This piece lies across the back of a palletizer's base, stops the pallets with its front face, and houses two sliding pallet guides.

The guides are 80 mm square steel tubes, one from each end. Drawn fully out, their inner ends are 435 mm from the middle, and they must still be held firmly. Each is clamped by three M10 bolts from behind, at 460, 530 and 600 mm from the middle, on the guide's centre line. The bolts' threads are in a plate 1,300 mm long, whose front face lies 90 mm behind the pallets' stop face. One M10 stop screw comes up from below at the exact middle, on the guides' line; its thread is in a DIN 929 weld nut under this piece.

The top must not stand above the deck, 200 mm from the floor. Expect knocks from hand trucks. One per machine, 150 a year.

A square tube can be beam, pallet stop and slide in one piece. I take 90 x 90 x 4 in S235: its 82 mm inside leaves the 80 mm guides 2 mm of play, which the clamp bolts take up by pressing them against the front wall. That is the nominal play. The mill's tolerances, 1% on the sides and 10% on the walls, can take 0.9 mm at this tube's side, 0.8 mm at its two walls and 0.8 mm at the guide, 2.5 mm in all, and a welded tube has a seam inside as well. So I order it with the inner seam removed, and a guide is tried in it from both ends before anything is welded on; a tube that binds is exchanged.

Sawn to 1,300 mm, it still holds 650 − 435 = 215 mm of a guide that is fully drawn out, more than two and a half times the guide's width.

The six holes in the rear wall are plain 11 mm clearance holes, since the plate behind has the threads. They lie 1 mm below the tube's own middle, because the guides rest on its floor. One 13 mm hole in the bottom passes the stop screw and takes the weld nut's centring collar, which is 12.5 mm across. An 11 mm clearance hole like the others would be 1.5 mm too small for the collar, and the nut couldn't sit flat. The sawn ends get a 0.3 mm edge break, as hands pull the guides out there.

The model, in CadQuery:

```python
"""Cross tube: z runs along it, x to the back and y up. The origin is its middle, 45 mm behind the stop face and 155 mm above the floor."""

import cadquery as cq

CLEARANCE = {3: 3.4, 4: 4.5, 5: 5.5, 6: 6.6, 8: 9, 10: 11, 12: 13.5, 16: 17.5}
EDGE_BREAK = 0.3
BASE_L = 1620
DECK_Z = 200
BEAM, BEAM_WALL = 80, 4
CROSS_L = 1300
CROSS = 90
CROSS_Y, CROSS_Z = BASE_L + CROSS / 2, DECK_Z - CROSS / 2
GUIDE_Y, GUIDE_Z = BASE_L + BEAM_WALL + BEAM / 2, DECK_Z - CROSS + BEAM_WALL + BEAM / 2
LOCK_XS = (-600, -530, -460, 460, 530, 600)
STOP_HOLE = 13  # takes the 12.5 mm collar of the stop screw's weld nut


def box_tube(width, height, wall, length):
    outside = cq.Workplane("XY").box(width, height, length).edges("|Z").fillet(2 * wall)
    inside = cq.Workplane("XY").box(width - 2 * wall, height - 2 * wall, length).edges("|Z").fillet(wall)
    return outside.cut(inside)


def make_cross_tube():
    return (
        box_tube(CROSS, CROSS, BEAM_WALL, CROSS_L)
        .faces("<Z or >Z")
        .edges()
        .chamfer(EDGE_BREAK)
        .copyWorkplane(cq.Workplane("YZ", origin=(CROSS / 2, 0, 0)))
        .pushPoints([(GUIDE_Z - CROSS_Z, x) for x in LOCK_XS])
        .circle(CLEARANCE[10] / 2)
        .cutBlind(-BEAM_WALL)
        .copyWorkplane(cq.Workplane("XZ", origin=(0, -CROSS / 2, 0)))
        .pushPoints([(GUIDE_Y - CROSS_Y, 0)])
        .circle(STOP_HOLE / 2)
        .cutBlind(-BEAM_WALL)
    )


result = make_cross_tube()
```
